Two hinged blades make up each rotor of a 300 g quadcopter. This is the blade for the rotors that turn clockwise seen from above; we need 240,000 a year.

The blade swings on a vertical pivot 3.6 mm across, 6.0 mm from the rotor's axis, between two faces 2.3 mm apart. It must swing freely by 130 degrees each way, since it folds for carrying and centrifugal force alone opens it.

A rotor hovers near 8,800 rpm on 0.006 N m. At 14,000 rpm the motor peaks at 0.016 N m, and there each blade should lift 0.9 N. Keep the tip within 80 mm of the rotor's axis. The arm's top lies 7.3 mm below the lower pivot face.

Expect grass strikes. Balance matters, so blades must come out alike.

Low power in hover asks for a long blade, so the tip lies 62 mm from the pivot and 68 mm from the rotor's axis. The chord is widest, 19 mm, at 24 mm from the pivot and narrows to 4.8 mm at the tip. Pitch falls from 16 to 5 degrees as the speed rises outward. The section has 3.5 % camber, a round nose and a 0.3 mm trailing edge, and is kept full toward the rear so that the mould fills. The lift is an estimate to be tested.

The eye is 7.4 mm across and 2.2 mm thick, with a 3.8 mm bore, so it swings loosely between its faces. A blade weighs about 1.3 g with its centre 34 mm from the axis. At 14,000 rpm it pulls 0.0013 x 1,466² x 0.034 = 95 N. The eye's two sides have 7.9 mm², so they see 12 MPa.

Glass-filled nylon carries that and keeps a 1 mm blade stiff. Injection moulding repeats the shape and the balance.

CAD program (CadQuery, mm):

```python
"""Blade CW. The origin lies on the pivot's axis at the eye's underside; +x points away from the rotor's axis, +z up."""

import math
import cadquery as cq

PIVOT_D = 3.6
BLADE_EYE_D = 7.4
BLADE_EYE_T = 2.2
BLADE_ROWS = [(2.4, 2.4, -2.4, 1.1, 0, 1.8), (8, 3.8, -4.4, 1.5, 11, 1.6), (15, 6, -9, 2, 16, 1.4), (24, 7, -12, 2.3, 13, 1.3), (35, 6.4, -11.4, 2.6, 10, 1.2), (46, 4.8, -9.6, 2.9, 8, 1.1), (55, 2.6, -8, 3.1, 6, 1), (62, -1.6, -6.4, 3.2, 5, 0.9)]
AEROFOIL = [(0.03, 0.45), (0.12, 0.8), (0.33, 1), (0.6, 0.97), (0.82, 0.88), (0.95, 0.66)]  # share of the chord behind the round nose, share of the thickness; full toward the rear, so that the mould fills
BLADE_EDGE, BLADE_CAMBER = 0.3, 0.035  # a rotor hovers at 8800 rpm on 0.006 N m, and lifts 1.8 N at 14000 rpm on 0.016 N m


def tan(degrees):
    return math.tan(math.radians(degrees))


def blade_line(row):
    """Trailing edge, crown and leading edge of a blade section's middle line."""
    _, lead, trail, z, pitch, _ = row
    chord = lead - trail
    rise = chord * tan(pitch) / 2
    return cq.Vector(trail, z - rise), cq.Vector(trail + chord / 2, z + (BLADE_CAMBER * chord if pitch else 0.01)), cq.Vector(lead, z + rise)


def blade_section(row):
    """An aerofoil on the middle line: round at the nose, and thinning to the trailing edge."""
    trail, crown, lead = blade_line(row)
    middle = lambda t: lead + (trail - lead) * t + (crown - (lead + trail) * 0.5) * (4 * t * (1 - t))
    upper = [*[(t, share * row[5] / 2) for t, share in AEROFOIL], (1, BLADE_EDGE / 2)]
    skin = [*upper[::-1], (0, 0), *[(t, -half) for t, half in upper]]
    points = [middle(t) + cq.Vector(0, half) for t, half in skin]
    parameters = [1 - math.copysign(math.sqrt(t), half) for t, half in skin]
    return cq.Workplane("YZ", origin=(row[0], 0, 0)).spline(points, parameters=parameters).close().val()


def blade():
    eye = cq.Workplane("XY").circle(BLADE_EYE_D / 2).extrude(BLADE_EYE_T)
    bore = cq.Workplane("XY").circle(PIVOT_D / 2 + 0.1).extrude(BLADE_EYE_T)
    aerofoil = cq.Solid.makeLoft([blade_section(row) for row in BLADE_ROWS])
    return cq.Workplane(obj=aerofoil).union(eye).cut(bore)


result = blade().mirror("XZ")
```
